This is the right half of the insulating case of a rail-mounted 230 V contactor, 300,000 a year. Sizes run forward from the rail's front face, up from its middle and sideways from the joint. The half may be 9 mm wide and, beyond 44 mm forward, 22.5 mm up and down. It hooks on a 35 mm rail with 1 mm lips. Six 2 mm rivets, to be insulated, pass at (57.9, ±19.7), (18, ±27.5), (6.2, -26.4) and (-1.3, 25.5), inside sleeves of the left half that reach 6.5 mm across, 3.5 mm square at the front and 3.7 mm round elsewhere. That half also brings the wall in front of the power screws. A 1.2 mm barrier lies on the joint. Inside are a coil 15.8 mm wide, from 25.3 to 50.5 forward, and a magnet 7.8 mm thick that strikes forward with up to 14 mJ. Wires enter at both ends: 6 mm² at 4.4 sideways, 2.5 mm² on the joint. A separate cover with a window pane snaps on and closes the front from 59.6 forward. A latch for the rail's lower lip slides up and down in the back, 15.6 mm wide inside the case and 11.5 mm where it comes out. A 3 mm foam pad, squeezed to 2 mm, lies in front of the magnet.

The half must insulate and locate everything inside, so I mould it in flame-retardant PA6, with 0.5 degrees of draft and its ribs along the pull. The side wall is 1 mm, because the contents need 8 of the 9 mm; the back wall is 1.2 mm and the end walls 1.2 to 1.5 mm.

Each rivet has a 5.2 mm boss, hollowed for the left half's sleeve. The hollow stops 1 mm short of the rivet's seat, so plastic surrounds the rivet and still carries its tail. The seats are 1.3 mm deep and keep the rivets below the side face.

A 0.6 mm rebate takes half the barrier's thickness. Ribs seat the coil's rear flange and steady the core, and one in front takes the magnet's blow. Slides form the wire entries, which widen outwards to take the insulation. The wall in front of the power screws is left out here, with 0.15 mm of play round the left half's piece.

CAD program (CadQuery, mm):

```python
"""Right shell.

X runs forward from the case's back, which is 4.5 behind the rail's front face, Y up from the rail's middle,
and Z to the left from the joint, so this half lies at negative Z.
"""

import math
import cadquery as cq

DRAFT = 0.5
PLAY = 0.2  # running clearance of moulded pieces
SNUG = 0.1  # round what only lies in the case
HALF, TOP, DEPTH = 9, 40.5, 65.5
NOSE, SHOULDER = 22.5, 48.5  # DIN 43880 cover window: nose 45 high, 44 in front of the rail
NOSE_R, BOW, EDGE_R = 2, 0.5, 0.3
STEP, TERRACE = 31, 29.5  # top of the coil step, face of the power screws
BEVEL_X, BEVEL_Y = 1.5, 2
WALL, RIB, INNER, ROOF, SKIN = 1.2, 1, 8, 39, 0.9
SEAM_W, SEAM_DEEP = 0.2, 0.3
FLOOR, RECESS, RAIL_SLOT = 4.5, 17.75, 1.1
HOOK_X, HOOK_TIP, HOOK_Y, HOOK_ROOT = 1.5, 1, 15.2, 29
HUMP_X, HUMP_Y = 0.7, 5
LIP_X, LIP_Y, NICK_X, NICK_Y = 2, -20, 3, -21.3
BACK = FLOOR + WALL
FRONT_RIVETS = [(62.4, 19.7), (62.4, -19.7)]
POLE_RIVET, LATCH_RIVET, HOOK_RIVET = (22.5, 27.5), (10.7, -26.4), (3.2, 25.5)
BARRIER_RIVETS = [POLE_RIVET, (POLE_RIVET[0], -POLE_RIVET[1]), LATCH_RIVET]
REAR_RIVETS = BARRIER_RIVETS + [HOOK_RIVET]
RIVETS = FRONT_RIVETS + REAR_RIVETS
SEAT_D = 4.2
SEAT_Z = 7.7
RIVET_D = 2
BOSS_D, SEAT_BOSS_D, SEAT_BOSS_Z, SLEEVE_D, SLEEVE_L = 5.2, 6.2, 6.9, 3.7, 6.5
FRONT_SLEEVE_X = FRONT_RIVETS[0][0] - SLEEVE_D / 2
COVER_X = 64.1
WINDOW_Y, WINDOW_Z, WINDOW_H, WINDOW_W = 13.4, -5.8, 3.5, 2.5
PANE_T = 1
CATCH_X = 57
CATCH_Y = 17.8
POLE_Z = 4.4
COIL_Y = 26.1
ACCESS_D = 5
POWER = dict(d=4, pitch=0.7, length=7.5, tip=17.2, strip=1, window=5, long=6, opening=4.2, wall=(ROOF, TOP))
COIL = dict(d=3, pitch=0.5, length=6, tip=39.1, strip=0.8, window=4.2, long=4.6, opening=2.8, wall=(STEP - WALL, STEP))
THROAT = 0.5
FLARE_X = 0.5
FLARE_Z = 0.2
STRIP_NECK = 2.6
STROKE = 2.4
BAR_T = 1.2
BARRIER_T = 1.2
BARRIER_X = BACK + PLAY
BARRIER_TOP = 39.8
STACK = 7.8
OUTER_LEG = 10.4
CORE_Y = 16
YOKE = 5.5
CORE_X = 60.5
ARMATURE_X = 21.5
BOBBIN_L = 25.2
FLANGE_T = 1
BOBBIN_X, FLANGE_Y = CORE_X - YOKE - BOBBIN_L, OUTER_LEG - PLAY
PAD_T, PAD_L, PAD_SQUEEZE, PAD_RIB, PAD_RAMP = 3, 10, 1, 1.6, 1.5
PLATE_X = ARMATURE_X - WALL
BUFFER_X = HUMP_X + WALL
BUFFER_SINK = 0.6
FLAG_Z = -6.8
LATCH_W = 11.5
LATCH_X = (1.1, FLOOR - PLAY)
LATCH_STOP = -22.5
RETURN_Y, RETURN_SEAT, CUP_L = 19.3, 34, 3.6  # places of the return springs; the left half's cups for them reach CUP_L past the joint
RETURN_SPRING = dict(wire=0.35, outer=3.6, active_coils=19, free_length=21.1, fitted_length=RETURN_SEAT - ARMATURE_X)


def rectangle(x0, x1, y0, y1):
    return [(x0, y0), (x1, y0), (x1, y1), (x0, y1)]


def flipped(points):
    """The same corners below the rail's middle."""
    return [(x, -y) for x, y in reversed(points)]


def grown(points, amount):
    """The outline with its sides moved outwards and its corners kept sharp."""
    sides = list(zip(points, points[1:] + points[:1]))
    if sum(x0 * y1 - x1 * y0 for (x0, y0), (x1, y1) in sides) < 0:
        amount = -amount
    normals = []
    for (x0, y0), (x1, y1) in sides:
        length = math.hypot(x1 - x0, y1 - y0)
        normals.append(((y1 - y0) / length, (x0 - x1) / length))
    corners = []
    for i, (x, y) in enumerate(points):
        (ax, ay), (bx, by) = normals[i - 1], normals[i]
        reach = amount / (1 + ax * bx + ay * by)
        corners.append((x + reach * (ax + bx), y + reach * (ay + by)))
    return corners


def narrowing(z0, z1, draft):
    return abs(z1 - z0) * math.tan(math.radians(draft))


def prism(points, z0, z1, draft=DRAFT):
    """Extrudes an outline from z0 to z1, narrowing by the draft."""
    root = [(x, y, z0) for x, y in points]
    tip = [(x, y, z1) for x, y in grown(points, -narrowing(z0, z1, draft))]
    sides = [[root[i - 1], root[i], tip[i], tip[i - 1]] for i in range(len(root))]
    faces = [cq.Face.makeFromWires(cq.Wire.makePolygon(corners, close=True)) for corners in [root, tip, *sides]]
    return cq.Workplane(obj=cq.Solid.makeSolid(cq.Shell.makeShell(faces)))


def block(x0, x1, y0, y1, z0, z1, draft=DRAFT):
    return prism(rectangle(x0, x1, y0, y1), z0, z1, draft)


def pair(x0, x1, y0, y1, z0, z1, draft=DRAFT):
    """A block above the rail's middle and its twin below."""
    return block(x0, x1, y0, y1, z0, z1, draft).mirror("XZ", union=True)


def posts(places, d, z0, z1, draft=DRAFT):
    post = cq.Solid.makeCone(
        d / 2, d / 2 - narrowing(z0, z1, draft), abs(z1 - z0), cq.Vector(0, 0, 0), cq.Vector(0, 0, z1 - z0)
    )
    return cq.Workplane(origin=(0, 0, z0)).pushPoints(places).eachpoint(post)


def rebate(outline, depth, draft=0, play=SNUG):
    """Room for another piece, from the seam."""
    return prism(grown(outline, play), 0, depth, draft)


def wire_room(size):
    """Depths between which a wire enters the open cage."""
    return size["tip"] - BAR_T - size["opening"], size["tip"] - BAR_T


def funnel(size, end, z):
    """A wire entry: its throat is as wide as the cage's window, and its mouth takes the insulation."""
    (floor, bar), (inside, outside) = wire_room(size), size["wall"]
    width, height = size["opening"] + THROAT - SNUG, size["window"] + PLAY
    return (
        cq.Workplane("XZ", origin=((floor - THROAT + bar - SNUG) / 2, end * (inside - SNUG), z))
        .rect(width, height)
        .workplane(offset=-end * (outside - inside + SNUG))
        .rect(width + 2 * FLARE_X, height + 2 * FLARE_Z)
        .loft()
    )


def side_view():
    """Outline of the case with its cover, its corners still sharp."""
    upper = [(0, HOOK_ROOT), (0, TOP), (TERRACE - BEVEL_X, TOP), (TERRACE, TOP - BEVEL_Y), (TERRACE, STEP),
             (SHOULDER, STEP), (SHOULDER, NOSE), (DEPTH - BOW, NOSE)]
    foot = [(0, LIP_Y), (NICK_X, LIP_Y), (NICK_X, -RECESS), (FLOOR, -RECESS), (FLOOR, -HUMP_Y), (HUMP_X, -HUMP_Y),
            (HUMP_X, HUMP_Y), (FLOOR, HUMP_Y), (FLOOR, RECESS), (FLOOR - RAIL_SLOT, RECESS),
            (HOOK_X + HOOK_TIP, HOOK_Y), (HOOK_X, HOOK_Y)]
    return flipped(upper[1:]) + foot + upper


def shell_outside():
    """The left half of the case, still solid."""
    outside = prism(side_view(), 0, HALF)

    # Round the lip and the nose, whose front is bowed
    bow_r = (NOSE**2 + BOW**2) / (2 * BOW)
    nose_x = DEPTH - bow_r + math.sqrt((bow_r - NOSE_R) ** 2 - (NOSE - NOSE_R) ** 2)
    lip_r = LIP_X - 0.5
    for x, y, r, turn in (
        (lip_r, LIP_Y - lip_r, lip_r, 90),
        (nose_x, NOSE - NOSE_R, NOSE_R, 0),
        (nose_x, NOSE_R - NOSE, NOSE_R, 270),
    ):
        place = cq.Location(cq.Vector(x, y, 0), cq.Vector(0, 0, 1), turn)
        corner = cq.Solid.makeBox(2 * r, 2 * r, HALF)
        quarter = cq.Solid.makeCone(r, r - narrowing(0, HALF, DRAFT), HALF, angleDegrees=90)
        outside = outside.cut(corner.moved(place)).union(quarter.moved(place))

    outside = outside.cut(block(COVER_X, DEPTH + 1, -TOP, TOP, 0, HALF, -DRAFT))
    outside = (
        outside.faces(">Z").edges()
        .filter(lambda e: FLOOR < e.Center().x < COVER_X - NOSE_R)
        .fillet(EDGE_R)
    )
    seats = cq.Workplane(origin=(0, 0, SEAT_Z)).pushPoints(RIVETS).circle(SEAT_D / 2).extrude(HALF - SEAT_Z)
    return outside.cut(seats)


def barrier_outline():
    """From the back wall to the terrace and into both end walls; the carrier stands in its cut-out."""
    edge, front, ledge = PLATE_X - BUFFER_SINK, TERRACE - SKIN - SNUG, NOSE - WALL + PLAY
    corner = terrace_wall()[0][0] - PLAY
    upper = [(edge, ledge), (front, ledge), (front, ROOF - RIB), (corner, ROOF - SNUG), (corner, BARRIER_TOP), (BARRIER_X, BARRIER_TOP)]
    return upper + flipped(upper)


def terrace_wall():
    """Section of the skin in front of the power screws, which the left shell carries across both poles; its foot keys behind the step."""
    back = TERRACE - BEVEL_X - WALL / 2
    return [(back, TOP), (back, ROOF), (TERRACE - SKIN, ROOF - RIB + PLAY), (TERRACE - SKIN, STEP - WALL),
            (TERRACE, STEP - WALL), (TERRACE, TOP - BEVEL_Y), (TERRACE - BEVEL_X, TOP)]


def half_shell():
    """What both shells have alike, as the left one."""
    loft, ledge = STEP - WALL, NOSE - WALL
    room = [*terrace_wall()[1:4], (SHOULDER - WALL, loft), (SHOULDER - WALL, ledge),
            (FRONT_RIVETS[0][0], ledge), (FRONT_RIVETS[0][0], CATCH_Y), (DEPTH, CATCH_Y)]
    rear = [(BACK, -ROOF), (BACK, WALL - HUMP_Y), (BUFFER_X, WALL - HUMP_Y), (BUFFER_X, HUMP_Y - WALL), (BACK, HUMP_Y - WALL),
            (BACK, RECESS + WALL), (2 * WALL, RECESS + WALL), (WALL, HOOK_ROOT), (WALL, ROOF)]
    wire, strip = wire_room(COIL)
    floor, guide, cheek = wire - COIL["strip"], COIL["long"] / 2 + PLAY, COIL["window"] / 2 + COIL["strip"] + PLAY
    pad = CORE_X + PAD_T - PAD_SQUEEZE
    into = WALL / 2
    outside = shell_outside()
    shell = outside.cut(prism(room + flipped(room) + rear, 0, INNER))

    # Wall that guides the carrier; pockets of the coil terminals
    shell = (
        shell
        .union(pair(POWER["tip"] + WALL + 2 * PLAY, SHOULDER - into, ledge, NOSE, INNER, 0))
        .union(pair(floor - WALL, floor, ledge + into, COIL_Y + 2 * RIB, INNER, 0))
        .union(pair(strip - WALL, strip, COIL_Y + guide, loft + into, INNER, (COIL["window"] + PLAY) / 2))
    )
    for way, wall in ((-1, ledge + into), (1, loft + into)):
        shell = (
            shell
            .union(pair(floor - into, SHOULDER - into, COIL_Y + way * RIB / 2, COIL_Y + way * 1.5 * RIB, INNER, cheek))
            .union(pair(COIL["tip"] + PLAY, COIL["tip"] + PLAY + RIB, COIL_Y + way * guide, wall, INNER, 0))
        )

    # Saddles of the return springs; seats of the bobbin, the core and its pad; catches for the cover
    ramp = (
        cq.Workplane("XZ", origin=(0, PAD_L, 0))
        .polyline([(pad, 0), (pad + PAD_SQUEEZE, 0), (pad, PAD_RAMP)]).close()
        .extrude(2 * PAD_L)
    )
    shell = (
        shell
        .union(pair(ARMATURE_X + 2 * STROKE, RETURN_SEAT - WALL, RETURN_Y - RIB / 2, RETURN_Y + RIB / 2,
                    INNER, RETURN_SPRING["outer"] / 2 + PLAY))
        .union(block(BOBBIN_X - WALL, BOBBIN_X, -OUTER_LEG - RIB, OUTER_LEG + RIB, INNER, -FLAG_Z))
        .union(pair(BOBBIN_X - WALL, BOBBIN_X + 2 * FLANGE_T, FLANGE_Y + SNUG, OUTER_LEG + RIB, INNER, -FLAG_Z))
        .union(block(CORE_X - YOKE / 2 - RIB, CORE_X - YOKE / 2, -STACK / 2, STACK / 2, INNER, STACK / 2 + PLAY))
        .union(block(pad, pad + PAD_RIB, -PAD_L / 2 - RIB, PAD_L / 2 + RIB, INNER, 0))
        .cut(ramp)
        .union(pair(CORE_X + PLAY, pad + PAD_RIB, PAD_L / 2 + PLAY, PAD_L / 2 + PLAY + RIB, INNER, 0))
        .union(pair(CATCH_X, FRONT_RIVETS[0][0] + into, CATCH_Y, CATCH_Y + WALL, INNER, 0))
    )

    # Rivet bosses, flat where the snap arms pass
    shell = (
        shell
        .union(posts(RIVETS, BOSS_D, INNER, 0))
        .cut(pair(CATCH_X, DEPTH, CORE_Y, CATCH_Y, INNER, 0, -DRAFT))
        .union(posts(RIVETS, SEAT_BOSS_D, INNER, SEAT_BOSS_Z))
        .intersect(outside)
        .cut(posts(RIVETS, RIVET_D + SNUG, SEAT_Z, 0, -DRAFT))
    )

    # Room for the barrier and the coil strips
    shell = (
        shell
        .cut(rebate(barrier_outline(), BARRIER_T / 2))
        .cut(pair(strip - SNUG, COIL["tip"] + SNUG, ledge - SNUG, NOSE + SNUG, 0, STRIP_NECK / 2 + SNUG, 0))
    )

    # Channel of the latch
    shell = (
        shell
        .cut(block(LATCH_X[0] - SNUG, FLOOR, -ROOF - SNUG / 2, LATCH_STOP + SNUG / 2, 0, INNER))
        .cut(block(LATCH_X[0] - SNUG, FLOOR, -TOP - 1, -RECESS + 1, 0, LATCH_W / 2 + PLAY))
        .cut(block(LIP_X, NICK_X, NICK_Y, LIP_Y + RIB, HALF, 0))
    )

    # Wire entries
    for size, z in ((POWER, POLE_Z), (COIL, 0)):
        for end in (1, -1):
            shell = shell.cut(funnel(size, end, z))

    # Coil screw holes, and the seam that passes them
    access = (
        cq.Workplane("YZ", origin=(SHOULDER, 0, 0))
        .pushPoints([(COIL_Y, 0), (-COIL_Y, 0)])
        .circle(ACCESS_D / 2)
        .extrude(-WALL - PLAY)
    )
    return shell.cut(access).cut(pair(SHOULDER - SEAM_DEEP, SHOULDER + 1, NOSE + SNUG, STEP + 1, 0, SEAM_W / 2, 0))


def front_sleeve():
    return rectangle(FRONT_SLEEVE_X, COVER_X, CATCH_Y, NOSE - WALL)


def cup_wall():
    """The stretch of wall between a return spring and a coil terminal, which the left shell carries across the seam."""
    return rectangle(TERRACE + RIB, RETURN_SEAT + 2 * WALL, NOSE - WALL, NOSE)


seat, low, high = COVER_X - PANE_T - SNUG, WINDOW_Y - WINDOW_H / 2, WINDOW_Y + WINDOW_H / 2
shell = half_shell().mirror("XY")

# Ribs that back the pane
for span in ((low - RIB, low), (high, CATCH_Y + PLAY)):
    shell = shell.union(block(seat - RIB, seat, *span, -INNER, WINDOW_Z + WINDOW_W / 2))

# Room for what the left shell carries across the seam
shell = (
    shell
    .cut(rebate(terrace_wall(), -HALF, DRAFT, 1.5 * SNUG).mirror("XZ", union=True))
    .cut(rebate(front_sleeve(), -SLEEVE_L - PLAY, DRAFT).mirror("XZ", union=True))
    .cut(rebate(cup_wall(), -CUP_L - PLAY, DRAFT).mirror("XZ", union=True))
    .cut(posts(REAR_RIVETS, SLEEVE_D + SNUG, 0, -SLEEVE_L - PLAY))
)

result = shell
```
